A plastic cover on the back of a robot's elbow passes beside the round end of a cast barrel, and a gap stays open there. Close it against coolant mist and chips.

Measure from the barrel's axis. The end face is flat from 92 to 115 mm radius. The cover's side runs past it: 3 mm off the face at 52 mm behind the axis, sloping away to 6 mm off at 170 mm behind. A notch in the cover, where a motor comes through, reaches 72 mm above and below the axis at the cover's front edge and narrows to 68 mm at its far end, 69 mm behind the axis, where its corners have 4 mm radius; the seal must pass round it. At both ends it must also close against the housing's flat rear face, 50 mm behind the axis. The cover's front edge stops 2 mm short of that face, on a foam gasket.

The cover comes off for service, so the seal stays on the barrel. It doesn't move in use. 1,500 a year.

The gap is a wedge, so a strip cut from flat sheet would be loose at one end or lift the cover at the other. This one is pressed in a mould from NBR, with a top that follows the cover's slope.

It is part of a ring, from 96 to 110 mm radius. That lies on the flat of the barrel's face and just outside the motor notch. Glue holds it there when the cover comes off. Its thickness grows from 3.6 mm at the ends to about 5.1 mm at the rearmost point, everywhere 0.6 mm more than the gap, so the cover presses on it as it closes. To squeeze this much solid rubber by 0.6 mm takes a kilonewton or more, so it is mostly the cover's thin side that gives. The strip's ends lift it close to its stiff edges, and between them it can bow clear of the rubber, so the gap isn't surely shut. The strip must instead be moulded in the same shape from soft closed-cell NBR sponge, which yields to some tens of newtons and follows the side.

Both ends stop 49.4 mm behind the axis, where the rear face stands at 50 mm. They too are pressed, by 0.6 mm at the barrel and 0.4 mm at the top, and no corner stays open. The sides taper slightly, so the strip leaves the mould.

The part in build123d (millimetres):

```python
"""Barrel strip."""

import math
from functools import cache
from build123d import *

FOAM = 2
BARREL_R = 120
BARREL_LEFT = -61
SEAM_X = -52
SEAM = [(-58, -118, 12), (120, -104, 60), (200, -84, 24), (200, 140, 12), (171, 165, 6), (171, 290, 16), (126, 331, 20), (-65, 331, 30), (-112, 280, 30), (-112, 112, 12), (-58, 112, 6)]
COVER_ROWS = {SEAM_X: SEAM,
              -170: [(-55, -108, 12), (114, -96, 60), (185, -76, 26), (185, 110, 12), (168, 132, 6), (168, 290, 18), (124, 328, 22), (-62, 328, 30), (-107, 279, 30), (-107, 115, 14), (-55, 115, 6)],
              -260: [(-53, -84, 14), (112, -74, 60), (181, -56, 28), (181, 90, 14), (166, 110, 6), (166, 288, 20), (122, 324, 24), (-57, 324, 30), (-98, 278, 30), (-98, 117, 18), (-53, 117, 6)],
              -316: [(-51, -50, 24), (110, -43, 60), (179, -30, 30), (179, 76, 24), (164, 96, 6), (164, 286, 24), (121, 319, 26), (-54, 319, 30), (-93, 277, 30), (-93, 119, 20), (-51, 119, 6)]}
BARREL_STRIP, BARREL_STRIP_SQUEEZE = (96, 110), 0.6  # radii of the strip that seals the cover's notch against the barrel
WAYS = {"+X": (1, 0, 0), "-X": (-1, 0, 0), "+Y": (0, 1, 0), "-Y": (0, -1, 0), "+Z": (0, 0, 1), "-Z": (0, 0, -1)}
KEEP = Mode.INTERSECT


def corners_of(points):
    """Each corner with its radius and the directions to its two neighbours."""
    spots = [Vector(*p[:2]) for p in points]
    for k, spot in enumerate(spots):
        yield spot, (*points[k], 0)[2], (spots[k - 1] - spot).normalized(), (spots[(k + 1) % len(spots)] - spot).normalized()


def outline(points, plane=Plane.XY):
    """The sketch of an outline with rounded corners."""
    edges, ends = [], []
    for spot, radius, back, on in corners_of(points):
        half = math.radians(back.get_angle(on)) / 2
        reach = radius / math.tan(half)
        ends.append((spot + back * reach, spot + (back + on).normalized() * (radius / math.sin(half) - radius) if radius else None, spot + on * reach))
    for (start, crown, end), following in zip(ends, ends[1:] + ends[:1]):
        if crown is not None:
            edges.append(Edge.make_three_point_arc(start, crown, end))
        edges.append(Edge.make_line(end, following[0]))
    return plane * Face(Wire(edges))


def prism(axis, shape, start, end, mode=Mode.ADD):
    """Extrudes an outline or a sketch along X (drawn in y, z), Y (x, z) or Z (x, y)."""
    plane = {"X": Plane.YZ.offset(start), "Y": Plane.XZ.offset(-start), "Z": Plane.XY.offset(start)}[axis]
    extrude(outline(shape, plane) if isinstance(shape, list) else plane * shape, end - start, dir=WAYS["+" + axis], mode=mode)


def turned(section, plane=Plane.XY, mode=Mode.ADD):
    """Revolves a section about the normal of a plane."""
    revolve(outline(section, Plane(plane.origin, plane.x_dir, -plane.y_dir)), Axis(plane.origin, plane.z_dir), mode=mode)


REAR_FACE_X = SEAM_X + FOAM


@cache
def make_barrel_strip():
    """A rubber wedge that follows the draft of the rear cover's side, and whose ends press on the housing's rear face; the origin is on the barrel's axis, in its end face; x points forward, y down and z toward the cover."""
    (_, near), (back, far) = ((x, points[0][0] - BARREL_LEFT + BARREL_STRIP_SQUEEZE) for x, points in list(COVER_ROWS.items())[:2])
    (inner, outer), front = BARREL_STRIP, REAR_FACE_X + BARREL_STRIP_SQUEEZE
    with BuildPart() as strip:
        turned([(inner, 0), (outer, 0), (outer - 1, far), (inner + 1, far)])
        prism("Y", [(front, 0), (front - 0.2, near), (back, far), (back, 0)], -BARREL_R, BARREL_R, KEEP)
    return strip.part


result = make_barrel_strip()
```
